One sliding plate works both cranks of a changeover switch, and must never let both be shut. It moves 37.7 mm up and down from its middle position. Up shuts the left crank, down the right; in the middle both are open.

From the plate's centre, the 16 mm crank shafts stand at x = ±67.5 mm. Each crank has a 14 mm roller at 22 mm radius. Shut, the left roller stands 35° above the line to the centre; open, 65° below it. The right crank is the same, turned half round. Dead centre lies 38° from shut. Beyond it a spring throws the roller up to 18.8 mm along the slide.

A slide block has M5 threads at (±20, ±30), a rack five M4 threads at x = 109, y = 0, ±20 and ±40. Both lie on the plate's face toward the viewer. Fixed 10 mm pillars at (107.5, ±90) end the travel. Four more stand at (±27.5, ±90), and the casing's walls at y = ±96; the plate must pass clear of these. The plate has 4.6 mm of room across its thickness.

The rack pushes with 1.4 kN, or 2.8 kN stalled. We build 300 a year.

The interlock lies in the plate's outline, so it needs no separate part that could fail or be left out.

Each side has a notch and a straight edge. The notch takes a roller over dead centre. It is 33 mm high: 14 for the roller and 19 for its free flight, without which the plate would catch the roller in mid-throw. The straight edge lies 51.1 mm from the centre, 0.12 mm from an open roller. To shut, the roller's rim would have to come in to 67.5 - 22 - 7 = 38.5 mm, so the edge locks it open.

On the right the rack lies beyond the shaft, so the shaft passes through a closed window. The rack's end of the plate is 94.6 mm high and meets the pillars at 90 - 5 - 37.7 = 47.3 mm from its middle.

The plate is 4 mm thick, and all screws are countersunk to stay within the 4.6 mm. Wear steel of 450 HB resists the rollers without later hardening. It is laser cut with stock, then both tracks are milled in one clamping.

The model, in CadQuery:

```python
"""Cam plate. Each end has a notch that takes a crank past dead centre, and a straight lane that locks it open.
The notch is SNAP_ROOM wider than the roller, so that the spring throws the crank all the way."""

from math import cos, pi, radians, sin
import cadquery as cq

BOTH = (1, -1)
CLEAR = {3: 3.4, 4: 4.5, 5: 5.5, 6: 6.6, 8: 9, 10: 11, 12: 13.5}
FRONT_DECK, DECK_PITCH = 60, 135
BETWEEN = FRONT_DECK + DECK_PITCH / 2
TIE_Z = 90
CAM_T = 4
DRIVE_D = 16
PILLAR_D = 10
CRANK_SWING = 100
ROLLER_D, ROLLER_R, ROLLER_ON, ROLLER_PUSHED, CAM_PLAY = 14, 22, 35, 11, 0.12  # the cam's finger follows a roller to 14 degrees past dead centre
SNAP_ROOM = 19  # from dead centre a roller flies 18.8 along the slide to open, and 13.8 to shut
BLOCK_END = 46
BLOCK_SCREWS, RACK_SCREWS = [(a * 20, b * 30) for a in BOTH for b in BOTH], (-40, -20, 0, 20, 40)
MODULE = 1.5
MAIN_TEETH = 32
MAIN_R = MODULE * MAIN_TEETH / 2
STEP = MAIN_R * pi / 2  # the cam plate's travel from one position to the next
RACK_W = 12
RACK_DEPTH = 18.5
RACK_L = 2 * (TIE_Z - STEP) - PILLAR_D  # at both ends of the travel rack and cam plate meet a front tie pillar, which takes the stalled motor's 2.8 kN


def polar(radius, angle):
    return radius * cos(radians(angle)), radius * sin(radians(angle))


def countersinks(body, size, places):
    """Seats for ISO 10642 heads in the bottom face."""
    return (
        body.faces("<Z").workplane(origin=(0, 0, 0))
        .pushPoints([(x, -y) for x, y in places])
        .cskHole(CLEAR[size], 2 * 1.12 * size, 90)
    )


RACK_HOLES = [(BETWEEN - RACK_DEPTH, y) for y in RACK_SCREWS]

shaft, roller = DECK_PITCH / 2, ROLLER_D / 2
lane = shaft - polar(ROLLER_R, CRANK_SWING - ROLLER_ON)[0] - roller - CAM_PLAY
finger = STEP - polar(ROLLER_R, ROLLER_PUSHED)[1] + roller
corner, bottom, (far, near) = finger - ROLLER_D - SNAP_ROOM, shaft - ROLLER_R - roller - 0.5, (shaft + s * (DRIVE_D / 2 + 0.5) for s in BOTH)
front, window, tip = BETWEEN - RACK_DEPTH + RACK_W / 2, STEP + DRIVE_D / 2 + 1, near + 1

plate = (
    cq.Workplane("XY")
    .polyline([(front, -RACK_L / 2), (front, RACK_L / 2), (96, RACK_L / 2), (88, 56), (42, 56), (35, BLOCK_END), (-lane, BLOCK_END),
               (-lane, -corner), (-bottom, -corner), (-bottom, -finger), (-tip, -finger), (-tip, -56), (-42, -56), (-35, -BLOCK_END),
               (35, -BLOCK_END), (42, -56), (88, -56), (96, -RACK_L / 2)])
    .close()
    .polyline([(far, -window), (far, window), (tip, window), (tip, finger), (bottom, finger), (bottom, corner),
               (lane, corner), (lane, -30), (near, -30), (near, -window)])
    .close()
    .extrude(CAM_T)
)
plate = plate.edges("|Z").filter(lambda e: abs(abs(e.Center().x) - bottom) > 0.01).fillet(1.6)
plate = plate.edges("|Z").filter(lambda e: abs(abs(e.Center().x) - bottom) < 0.01).fillet(roller + 0.5)
plate = countersinks(plate, 5, BLOCK_SCREWS)
plate = countersinks(plate, 4, RACK_HOLES)

result = plate
```
